- A small bolting point at the ends of a machine bed, for light M10 attachments.
- It joins the outer face of an upright steel post, 10 mm thick. Datum: that face.
- The M10 bolt stands vertical, 16 mm out from the face. Its washer is 20 mm across and must lie flat.
- It carries no drive or arm forces, only light ties.
- People walk past it, and weld spatter reaches it.
- Three go on each machine, 120 a year.

This can be a flat tab. I cut it by laser from 10 mm S235, the same thickness as the post, and weld its straight edge to the post's face.

It is 45 mm wide, which gives a long weld for a light load, and 32 mm deep, so the 11 mm hole sits in the middle of the depth. A 20 mm washer then ends 6 mm from the post, which leaves room for a small fillet weld, and 6 mm from the free edge.

The two outer corners have a 3 mm radius because people pass them. The welded corners stay square. Tumbling takes off the burrs, and paint follows after welding.

The part in build123d (millimetres):

```python
"""Post lug."""

from collections import namedtuple
from build123d import *

POST_T = 10
LUG = (32, 45)
GREASE_PORT = 9.73  # Rp 1/8
Thread = namedtuple("Thread", "pitch clear head key")
THREADS = {3: Thread(0.5, 3.4, 5.5, 2.5), 4: Thread(0.7, 4.5, 7, 3), 5: Thread(0.8, 5.5, 8.5, 4), 6: Thread(1, 6.6, 10, 5),
           8: Thread(1.25, 9, 13, 6), 10: Thread(1.5, 11, 16, 8), 16: Thread(2, 17.5, 24, 14), 20: Thread(2.5, 22, 30, 17),
           26: Thread(1.5, 0, 0, 0), 33: Thread(1.5, 0, 0, 0), GREASE_PORT: Thread(0.907, 0, 0, 5)}
ADD, CUT = Mode.ADD, Mode.SUBTRACT
ORIGIN = [(0, 0)]


def spots(face, at, points=ORIGIN):
    """Places on the face that looks along "+X" ... "-Z" at that coordinate; points give the two other coordinates."""
    k = "XYZ".index(face[1])
    normal = [int(face[0] + "1") * (i == k) for i in range(3)]
    return [Plane((*p[:k], at, *p[k:]), x_dir=(0, 1, 0) if k == 0 else (1, 0, 0), z_dir=normal).location for p in points]


def raised(places, by):
    return [p * Pos(0, 0, by) for p in places]


def boss(places, d, height, top=None, mode=ADD):
    with Locations(*places):
        if top:
            Cone(d / 2, top / 2, height, align=(Align.CENTER, Align.CENTER, Align.MIN), mode=mode)
        else:
            Cylinder(d / 2, height, align=(Align.CENTER, Align.CENTER, Align.MIN), mode=mode)


def holes(places, d, depth):
    boss(raised(places, -depth), d, depth, mode=CUT)


def clearance(places, m, depth):
    holes(places, THREADS[m].clear, depth)


def outline(points):
    """A face from corners (u, v) or (u, v, radius)."""
    face = Face(Wire.make_polygon([p[:2] for p in points]))
    if face.normal_at().Z < 0:
        face = Face(Wire.make_polygon([p[:2] for p in points[::-1]]))
    for p in points:
        if len(p) > 2 and p[2] > 0:
            face = face.fillet_2d(p[2], [face.vertices().sort_by_distance((*p[:2], 0))[0]])
    return face


def prism(axis, points, start, end, mode=ADD):
    """An outline in the two other coordinates, extruded along the axis."""
    plane = {"X": Plane.YZ.offset(start), "Y": Plane.XZ.offset(-end), "Z": Plane.XY.offset(start)}[axis]
    extrude(plane * outline(points), end - start, dir=plane.z_dir, mode=mode)


with BuildPart() as lug:
    prism("Z", [(0, -LUG[1] / 2), (LUG[0], -LUG[1] / 2, 3), (LUG[0], LUG[1] / 2, 3), (0, LUG[1] / 2)], 0, POST_T)
    clearance(spots("+Z", POST_T, [(LUG[0] / 2, 0)]), 10, POST_T)

result = lug.part
```
